In a floating coupling, a steel stud pulls a flange through this ring. The ring lets the stud tilt and move sideways. Datum: the floor of the flange's pocket.

- Flange: flat steel floor, Ra 0.8, in a pocket 36 mm wide, with a 23 mm bore in its middle.
- Stud: collar 30.5 mm across with a convex face of R30, whose pole lies 3 mm above the floor. Its 21.7 mm neck has to pass through the ring at assembly.
- Movement: 2.5 mm to every side on the floor, 1 degree on the collar, small and slow, in MoS2 grease.
- Pull: 7 kN, repeated.
- Wherever it floats, the ring must cover the bore, so that the grease stays in.
- Quantity: 1,200 a year.

Two steel faces rub on this ring under high load and hardly move, which suits phosphor bronze in grease. It is a plain turned part.

The back is flat for the sideways movement, and the front is dished to R30 for the tilt. The bore is 22 mm, just over the neck. The outside matches the collar at 30.5 mm and leaves 2.75 mm to the pocket's wall. Pushed right over, the ring still reaches 12.5 mm from the bore's centre on its short side, against the bore's 11.5.

With 6.5 mm of thickness, the dish runs out at 28.1 mm. The collar therefore bears on the ring from 22 to 28.1 mm, or 241 mm², which makes 29 MPa at 7 kN. At its thinnest, beside the bore, the ring is about 5 mm thick. Small chamfers keep its edges from scraping the floor.

CAD program (build123d, mm):

```python
"""Thrust washer."""

from build123d import *

LEAD_IN = 0.3  # chamfer on the ring's edges; the dish cuts away the one at the bore's front
SPHERE_R = 30  # of the collar's faces and their seats, Ra 0.8
COLLAR_D = 30.5
WASHER_D = COLLAR_D
WASHER_BORE = 22  # passes over the neck
WASHER_T = 6.5
WASHER_POLE = 3  # from its flat back to the pole of its sphere
d = WASHER_D
bore = WASHER_BORE
thickness = WASHER_T
pole = WASHER_POLE

with BuildPart() as seat:
    with BuildSketch():
        Circle(d / 2)
        Circle(bore / 2, mode=Mode.SUBTRACT)
    extrude(amount=thickness)
    chamfer(seat.edges().filter_by(GeomType.CIRCLE), LEAD_IN)
    with BuildSketch(Plane.XZ):
        with Locations((0, pole + SPHERE_R)):
            Circle(SPHERE_R)
        split(bisect_by=Plane.YZ)
    revolve(axis=Axis.Z, mode=Mode.SUBTRACT)

result = seat.part
```
